A robot's hollow arm has a round service window at the shoulder. It needs a cover through which the arm's cable enters.

- Window: 152 mm across, in a flat machined rim of 181.5 mm, with six M5 threads equally spaced on a 166 mm circle.
- The cable is 20 mm thick and enters on the window's centre. Its plug, 42 mm across, is already fitted and must pass.
- A slit rubber guide then closes the opening. It has a 48 mm neck and grips a wall of 2 mm.
- The cable turns in the guide as the arm swings; the cover carries no other load.
- Weld spatter and splashes outside; the joint is bedded in sealant.
- Yearly need: 300.

With almost no load, this can be a flat disc. It is laser-cut from S235 sheet, which stands spatter better than plastic and needs no tool.

The sheet is 2 mm because the rubber guide grips that thickness. The central hole is 48 mm for the guide's neck, and lets the 42 mm plug through with 3 mm all round, so the cover can be slipped over a finished cable.

The disc is 180 mm across. It overlaps the window by 14 mm for the sealant and stays just inside the machined rim, so no edge overhangs. Six 5.5 mm holes on the 166 circle take the M5 screws. The disc is deburred, so the plug's cable isn't cut as it passes, and painted.

The model, in FreeCAD:

```python
"""Root cover."""

import math
import FreeCAD as App
import Part
from FreeCAD import Vector

CLEAR = {2.5: 2.9, 3: 3.4, 4: 4.5, 5: 5.5, 6: 6.6, 8: 9, 10: 11, 12: 13.5, 16: 18}
SHEET = 2


def ring(circle, count, start=0):
    return [(circle / 2 * math.cos(a), circle / 2 * math.sin(a)) for a in (math.radians(start + 360 * k / count) for k in range(count))]


LOOM_HOLE = 48
ROOT_WINDOW = 152
COVER_LAP = 14
ROOT_THREADS = ring(ROOT_WINDOW + COVER_LAP, 6)

plate = Part.makeCylinder(ROOT_WINDOW / 2 + COVER_LAP, SHEET)
holes = [Part.makeCylinder(CLEAR[5] / 2, SHEET + 2, Vector(x, y, -1)) for x, y in ROOT_THREADS]
holes.append(Part.makeCylinder(LOOM_HOLE / 2, SHEET + 2, Vector(0, 0, -1)))

result = plate.cut(holes)
Part.show(result)
```
